The spindle slide of a small milling machine runs on this part, which stands in an opening of a 35 mm plate. Two a year.

Datum: the plate's top face, in the plane of the rail seats; y up, z forward.
- Plate: the opening's rear edge is at z = -24, with a notch for the motor, 56 wide about x = 0, back to z = -111. Four M6 screws come up from below at x = ±50, z = -35 and -53.
- Rails: two of size 20 at x = ±55, from y = -99 to 161, with four M5 screws each, 60 apart. They must lie parallel and in one plane.
- Worm drive: axis at x = 0, z = -10, middle at y = 43. Its supports stand on a face at z = -29, from y = 19 to 73. The worm, 32 across, has to reach a rack in front. The supports take M4 screws at x = ±21 and a 4 mm dowel each at x = 0, at y = 23 and 66. A felt oil wick under the worm takes M4 screws at x = ±15, y = 43.
- Motor plate: on a face at y = 74, M4 screws at x = ±15, z = -35. The motor, 40 square, hangs from it down to y = -10, with its axis at z = -74. Its belt runs forward to the worm above the motor plate, at y = 83 to 90.
- Buffer block on the left side's inner face, x = -35, with M6 screws at y = 91 and 109, z = -21.
- End stops, switches and a cable box take M3 screws.
- Loads: 400 N along y, 27 N at the cutter.

Both rails and the worm have to agree with one another, so I want their seats cut in one set-up. That calls for one piece, milled from an aluminium block of about 135 × 265 × 70 mm, which leaves over 2 mm to clean up on each face.

Two columns, 30 wide and 40 deep, carry the rails above the plate. Below it they join in an apron 24 deep, whose back just meets the opening's edge. Lugs reach back to z = -63 and take the four M6 screws, threaded 16 deep.

Between the columns stands a wall 11 thick, from y = 12 to 74. The worm's supports sit on its front and the motor plate on its top end. Above the wall the space is open right through.

The rails are pushed inward against shoulders 2.5 high. The columns' outer faces stand 0.1 inside the rails' edges, so the push plates press on the rails. The buffer's screws pass through the left column from outside, with their heads sunk 7 mm.

The part in CadQuery (millimetres):

```python
"""Z base. Two columns on an apron, with a wall between them for the Z drive; its lugs sit on the top plate."""

import cadquery as cq

SIDES = (-1, 1)
CLEAR = {3: 3.4, 4: 4.5, 5: 5.5, 6: 6.6, 8: 9}  # ISO 273 medium
SINK = {3: 6, 4: 8, 5: 9.5, 6: 11}  # counterbores for ISO 4762 heads
TAPPED = {3: 9, 4: 11, 5: 15, 6: 14, 8: 16}  # usual depth of a blind tapped hole
DOWEL_TIGHT = 3.98
DOWEL_DEPTH = 7
NIP = 0.1  # a rail or bearing stands so far proud of its seat, so that its plate presses on it
SEAT_Y = 81
RAIL_W = 20
RAIL_PITCH = 60
GUIDE_H = 30
CARRIAGE_L = 48
SHOULDER = 2.5
PUSH_PITCH = 20
PUSH_DROP = 5
SHEET = 2
Z_STROKE, Z_DOWN, Z_POSE, Z_RAIL_L, Z_RAIL_X, Z_RAIL_Y, SPINDLE_AHEAD = 120, 64, 8, 260, 55, 31, 57
Z_BOTTOM, Z_TOP = Z_RAIL_Y - Z_RAIL_L / 2, Z_RAIL_Y + Z_RAIL_L / 2
COLUMN_IN, COLUMN_OUT, COLUMN_T, APRON_T = 35, Z_RAIL_X + RAIL_W / 2 - NIP, 40, SEAT_Y - SPINDLE_AHEAD
LUG_T, LUG_H = 63, 29
LUG_THREAD, WEB_TOP = 16, 12
WEB_R = 7.5
LUG_BOLTS = [(s * 50, z) for s in SIDES for z in (-35, -53)]
RIB_H = 14
CATCH_TO = 13
MODULE = 1
WORM_PD = 30
RACK_H = 15
RACK_GROOVE = 3
WICK_PITCH = 30
AXIS_H = 19
SUPPORT_AT = 16
FIXED_T = 14
FLOATING_T = 8
SUPPORT_BOLT_X = 21
SUPPORT_MIDDLES = (SUPPORT_AT + FIXED_T / 2, -SUPPORT_AT - FLOATING_T / 2)  # a dowel under each keeps the two in line and takes the thrust
PLATE_AT = 31
PLATE_BOLT_X = 15
PLATE_BOLT_DROP = 25
Z_WORM_Y = 43
Z_WORM_Z = GUIDE_H - RIB_H + RACK_GROOVE - RACK_H + MODULE - WORM_PD / 2
TRIP, OVERRUN = 0.5, 3
BUFFER_T = 5
BUFFER_BLOCK_L = 30
BUFFER_BOLT_Z = -21
BUFFER_BOLT_PITCH = 18
BUFFER_BOLT_SINK = 7
BUFFER_BLOCK_Y = Z_POSE + Z_STROKE - Z_DOWN + CATCH_TO + OVERRUN + BUFFER_T
Z_STOP = (30, 45, 10, SHEET)
Z_STOP_AHEAD = 33
Z_STOP_HOLE = 39
Z_STOP_PITCH = 10
UPPER_BRACKET = (28, 31, 62, SHEET)
LOWER_BRACKET = (28, 50, 60, SHEET)
FOOT_HOLES = (6, 18)
UPPER_BRACKET_X = -28
LOWER_BRACKET_X = -91
LOWER_BRACKET_Y, UPPER_BRACKET_Y = Z_POSE - Z_DOWN - CARRIAGE_L / 2 - TRIP, Z_TOP - UPPER_BRACKET[0] / 2
BOX_PITCH = 60
BOX_Y, BOX_Z = 113, -26


def row(count, pitch):
    """Evenly spaced places about 0."""
    return [(k - (count - 1) / 2) * pitch for k in range(count)]


def rail_holes(length):
    return row(length // RAIL_PITCH, RAIL_PITCH)


def holes(plane, origin, points, d, depth):
    """Drills that start on the plane; a negative depth runs against its normal."""
    return cq.Workplane(plane, origin=origin).pushPoints(points).circle(d / 2).extrude(depth)


Z_RAIL_HOLES = [(s * Z_RAIL_X, Z_RAIL_Y + y) for s in SIDES for y in rail_holes(Z_RAIL_L)]
Z_PUSH = [(Z_RAIL_Y + y + a, -PUSH_DROP) for y in rail_holes(Z_RAIL_L) for a in row(2, PUSH_PITCH)]
Z_STOP_HOLES = [(a * (COLUMN_IN + Z_STOP[0] / 2) + x, Z_STOP_AHEAD - Z_STOP_HOLE) for a in SIDES for x in row(2, Z_STOP_PITCH)]
UPPER_FOOT = [(UPPER_BRACKET_X - UPPER_BRACKET[1] + x, UPPER_BRACKET_Y) for x in FOOT_HOLES]
LOWER_FOOT = [(LOWER_BRACKET_X + LOWER_BRACKET[1] - x, LOWER_BRACKET_Y) for x in FOOT_HOLES]
BUFFER_BOLTS = [(BUFFER_BLOCK_Y + BUFFER_BLOCK_L / 2 + y, BUFFER_BOLT_Z) for y in row(2, BUFFER_BOLT_PITCH)]
SUPPORT_BOLTS = [(s * SUPPORT_BOLT_X, Z_WORM_Y + y) for y in SUPPORT_MIDDLES for s in SIDES]
SUPPORT_DOWELS = [(0, Z_WORM_Y + y) for y in SUPPORT_MIDDLES]
WICK_BOLTS = [(x, Z_WORM_Y) for x in row(2, WICK_PITCH)]
PLATE_BOLTS = [(s * PLATE_BOLT_X, Z_WORM_Z - PLATE_BOLT_DROP) for s in SIDES]
BOX_BOLTS = [(BOX_Y + y, BOX_Z) for y in row(2, BOX_PITCH)]

floor, wall_top = Z_WORM_Z - AXIS_H, Z_WORM_Y + PLATE_AT
side = [(Z_BOTTOM, 0), (Z_BOTTOM, -APRON_T), (0, -APRON_T), (0, -LUG_T), (LUG_H, -LUG_T), (LUG_H, -COLUMN_T), (Z_TOP, -COLUMN_T), (Z_TOP, 0)]
piece = cq.Workplane("YZ").polyline(side).close().extrude(COLUMN_OUT, both=True)
piece = piece.union(
    cq.Workplane("XY", origin=(0, Z_BOTTOM, 0))
    .box(2 * Z_RAIL_X - RAIL_W, Z_RAIL_L, SHOULDER, centered=(True, False, False))
)
piece = piece.cut(
    cq.Workplane("XY", origin=(0, 0, -LUG_T))
    .box(2 * COLUMN_IN, LUG_H, LUG_T - COLUMN_T, centered=(True, False, False))
)
for start, depth in ((WEB_TOP, floor), (wall_top, -COLUMN_T)):
    piece = piece.cut(
        cq.Workplane("XY", origin=(0, start, depth))
        .box(2 * COLUMN_IN, Z_RAIL_L, LUG_T, centered=(True, False, False))
        .edges("|Z")
        .fillet(WEB_R)
    )

# rails
piece = piece.cut(holes("XY", (0, 0, 0), Z_RAIL_HOLES, 5, -TAPPED[5]))
for s in SIDES:
    piece = piece.cut(holes("YZ", (s * (Z_RAIL_X + RAIL_W / 2), 0, 0), Z_PUSH, 4, -s * TAPPED[4]))

# Z drive
piece = piece.cut(holes("XY", (0, 0, floor), SUPPORT_BOLTS + WICK_BOLTS, 4, -TAPPED[4]))
piece = piece.cut(holes("XZ", (0, wall_top, 0), PLATE_BOLTS, 4, TAPPED[4]))
piece = piece.cut(holes("XY", (0, 0, floor), SUPPORT_DOWELS, DOWEL_TIGHT, -DOWEL_DEPTH))

# buffer block, bolted from outside the column
piece = piece.cut(holes("YZ", (-COLUMN_OUT, 0, 0), BUFFER_BOLTS, CLEAR[6], COLUMN_OUT - COLUMN_IN))
piece = piece.cut(holes("YZ", (-COLUMN_OUT, 0, 0), BUFFER_BOLTS, SINK[6], BUFFER_BOLT_SINK))

# lugs
piece = piece.cut(holes("XZ", (0, 0, 0), LUG_BOLTS, 6, -LUG_THREAD))

# stops, switch brackets and box
for b in SIDES:
    piece = piece.cut(holes("XZ", (0, Z_RAIL_Y + b * Z_RAIL_L / 2, 0), Z_STOP_HOLES, 3, b * TAPPED[3]))
piece = piece.cut(holes("XY", (0, 0, -COLUMN_T), UPPER_FOOT, 3, TAPPED[3]))
piece = piece.cut(holes("XY", (0, 0, -APRON_T), LOWER_FOOT, 3, TAPPED[3]))
piece = piece.cut(holes("YZ", (-COLUMN_OUT, 0, 0), BOX_BOLTS, 3, TAPPED[3]))

result = piece
```
